A small self-centring vise is wound by a round knob, 42 mm across and 12 mm thick, at the end of its screw. For quick winding the knob needs a crank grip, which is this part.

The knob's outer face is the datum. A through hole tapped M4 lies 13 mm from the knob's centre, square to the face. The knob's axis is 22 mm above the surface on which the vise stands, so the grip may be no thicker than 18 mm if it is to pass at the bottom.

Two fingers turn it and may push sideways with 20 N at its outer end. It gets oil, chips and the odd knock. It should stay tight in the knob without a second tool on the back. We make 300 vises a year.

A plain turned pin is enough: 8 mm thick and 16 mm long, room for two fingertips, with a 1 mm chamfer at the end. Free-cutting steel turns quickly and is blackened against oil and sweat.

The M4 stud is 8 mm long and stays inside the 12 mm knob. A relief 1.3 mm wide and 3 mm thick behind the thread lets the shoulder seat flat on the knob. That seat keeps the grip square, but can't be trusted to keep it tight: a plain round pin is only screwed in by hand, and when the knob is wound clockwise, the fingers rub it the way that unscrews it. So the stud is degreased and goes in with medium thread locker, which needs no tool on the back.

The relief is also the weakest place. If it took the whole push alone, 20 N at 17.3 mm would give 346 N mm on a section modulus of 2.65 mm³, or 131 MPa. Drawn bar stands that, and the seated shoulder takes a share.

CAD program (CadQuery, mm):

```python
"""Vise handle."""

import cadquery as cq

VISE_HANDLE = (8, 16)
HANDLE_STUD = 8
HANDLE_RELIEF = 1.3


def turned(profile):
    """Revolves corners (diameter, z) about z."""
    return (
        cq.Workplane("XZ")
        .polyline([(d / 2, z) for d, z in profile])
        .close()
        .revolve(360, (0, 0), (0, 1))
    )


d, long = VISE_HANDLE
handle = turned([
    (0, -HANDLE_STUD),
    (3.2, -HANDLE_STUD),
    (4, 0.4 - HANDLE_STUD),
    (4, -HANDLE_RELIEF),
    (3, -HANDLE_RELIEF),
    (3, 0),
    (d, 0),
    (d, long - 1),
    (d - 2, long),
    (0, long),
])

result = handle
```
